An antenna tracker's head turns on this hollow shaft; 500 are needed a year. Heights are from its lower end. Two bearings, 17 mm bore and 5 wide, start at 0.5 and 25.9 mm, and a seal runs on 17 mm from 34.8 to 37.8. The head's neck sits at 40.6, with four M2 screws on a 13 mm circle and a 10.1 mm centring bore. A gear wheel, 20 mm bore and 3.5 thick, lies from 13.8 between two 0.5 mm friction linings of 30 mm. A keyed plate, a disc spring and an M20 x 1 nut press it from above with 80 N. A ring magnet, 25 x 19 x 4, is bonded by its upper face at 12.1. A slip ring capsule, 12.5 x 16.5, sits inside from the lower end, and two plugs, 7.9 x 2.6 and 6 x 3.5, must pass on upwards in turn. A knock pushes the head with 100 N sideways, 129 mm up. Outdoors, in sun.

Everything on the pan axis is centred by this one piece, so both journals, the wheel's seat, the thread and the bore are turned in one chucking. 7075-T6 keeps it light and gives strong M2 threads.

A 30 mm flange, 1.2 mm thick, backs the lower lining and carries the magnet underneath. Wheel, plate, spring, nut and upper bearing all go on from the top. Each bearing's inner ring meets an 18.8 mm shoulder, so no spacers are needed. Two flats, 18.6 mm apart, key the pressure plate.

The bore is 12.6 mm for the capsule, held by an M2 set screw, then 8.5, which passes the wider plug's 8.3 mm diagonal. The neck's screw holes leave 1.0 mm of wall outside, 0.6 at the seal's lead-in, and 1.25 inside; there the knock gives about 23 MPa.

A shallow groove under the flange takes spare adhesive, so the magnet's bore stays free of the warm shaft.

The part in CadQuery (millimetres):

```python
"""Spindle. Its lower end is z = 0; the constants ending in _Z count from the tracker's underside, 25.2 mm below that end."""

import math
import cadquery as cq

TAP_DRILL = {2: 1.6, 2.5: 2.05, 3: 2.5}
DRILL_PAST = 1.5  # the tap drill goes this much deeper than the thread
DRILL_POINT = 140
LEAD_IN = 0.3
BRG_ID = 17
BRG_W = 5
WAVE_H = 1.4
SHOULDER_Z, LOWER_BRG_Z = 57.5, 25.7
UPPER_BRG_Z = SHOULDER_Z - WAVE_H - BRG_W
JOURNAL_D, ABUTMENT_D = BRG_ID - 0.01, 18.8  # turned to 17 h5, 16.992 to 17.000, and drawn just under it; the shoulders for the inner rings, the lower of which centres the magnet with play
SPINDLE_Z, SPINDLE_BORE = 25.2, 8.5  # the head's two plugs pass this bore
NOSE = (0.4, 0.8)  # lead-in for the seal: depth and length
PILOT_D, PILOT_H, PILOT_PLAY = 10.1, 1.5, 0.1
WHEEL_Z, WHEEL_FACE = 39, 3.5
SEAT_D = 20
SEAT_PLAY = 0.04
FLATS = 18.6
LINING_OD = 30
LINING_T = 0.5
FLANGE_T = 1.2
FLANGE_Z = WHEEL_Z - LINING_T - FLANGE_T
RELIEF_D, RELIEF_W = 18, 2  # groove under the flange: it takes spare adhesive, so that the magnet's bore stays free of the warm spindle
RING_D = 12.5
RING_L = 16.5
RING_PLAY = 0.1
RING_SCREW_Z = 32
NECK_Z = 65.8
NECK_SCREW_R = 6.5
THREAD_DEPTH = {"shell": 5.5, "tray": 6.5, "cover": 6.5, "post": 5.5, "neck": 6.5, "plate": 7}


def turned(profile):
    """A solid of revolution about z through (radius, z)."""
    return cq.Workplane("XZ").polyline(profile).close().revolve(360, (0, 0), (0, 1))


def blind_hole(d, depth, drill):
    """A tapped or reamed hole that runs down from the origin and ends in the point of its drill."""
    end = depth + DRILL_PAST
    tip = end + drill / 2 / math.tan(math.radians(DRILL_POINT / 2))
    return turned([(0, 0), (d / 2, 0), (d / 2, -depth), (drill / 2, -depth), (drill / 2, -end), (0, -tip)])


def tapped(size, depth):
    return blind_hole(size, depth, TAP_DRILL[size])


def spindle_profile():
    """(diameter, z) of the outside: from the lower end up to the flange, and from the upper end down to it."""
    lower, flange, upper, neck = (z - SPINDLE_Z for z in (LOWER_BRG_Z + BRG_W, FLANGE_Z, UPPER_BRG_Z, NECK_Z))
    seat, pilot, top, face = SEAT_D - SEAT_PLAY, PILOT_D - PILOT_PLAY, neck + PILOT_H, flange + FLANGE_T
    return ([(JOURNAL_D - 2 * LEAD_IN, 0), (JOURNAL_D, LEAD_IN), (JOURNAL_D, lower), (ABUTMENT_D, lower), (ABUTMENT_D, flange), (LINING_OD, flange)],
            [(pilot - 2 * LEAD_IN, top), (pilot, top - LEAD_IN), (pilot, neck), (JOURNAL_D - 2 * NOSE[0], neck), (JOURNAL_D, neck - NOSE[1]), (JOURNAL_D, upper),
             (ABUTMENT_D, upper), (seat, upper - (seat - ABUTMENT_D) / 2), (seat, face), (LINING_OD, face)])


(lower, upper), top, seat = spindle_profile(), NECK_Z + PILOT_H - SPINDLE_Z, (RING_D + RING_PLAY) / 2
spindle = turned([(seat + LEAD_IN, 0), *[(d / 2, z) for d, z in lower + upper[::-1]], (SPINDLE_BORE / 2, top), (SPINDLE_BORE / 2, RING_L), (seat, RING_L), (seat, LEAD_IN)])

relief = (
    cq.Workplane("XY", origin=(0, 0, FLANGE_Z - SPINDLE_Z))
    .circle(SEAT_D / 2)
    .circle(RELIEF_D / 2)
    .extrude(-RELIEF_W)
)
flats = (
    cq.Workplane("XY", origin=(0, 0, WHEEL_Z + WHEEL_FACE - SPINDLE_Z))
    .rarray(FLATS + SEAT_D, 1, 2, 1)
    .rect(SEAT_D, SEAT_D)
    .extrude(top)
)
# M2 set screw of the slip ring
ring_screw = cq.Workplane("YZ", origin=(0, 0, RING_SCREW_Z - SPINDLE_Z)).circle(1).extrude(ABUTMENT_D)
neck_screws = (
    cq.Workplane("XY", origin=(0, 0, top - PILOT_H))
    .polarArray(NECK_SCREW_R, 45, 360, 4)
    .eachpoint(tapped(2, THREAD_DEPTH["neck"]).val(), True)
)

result = spindle.cut(relief).cut(flats).cut(ring_screw).cut(neck_screws)
```
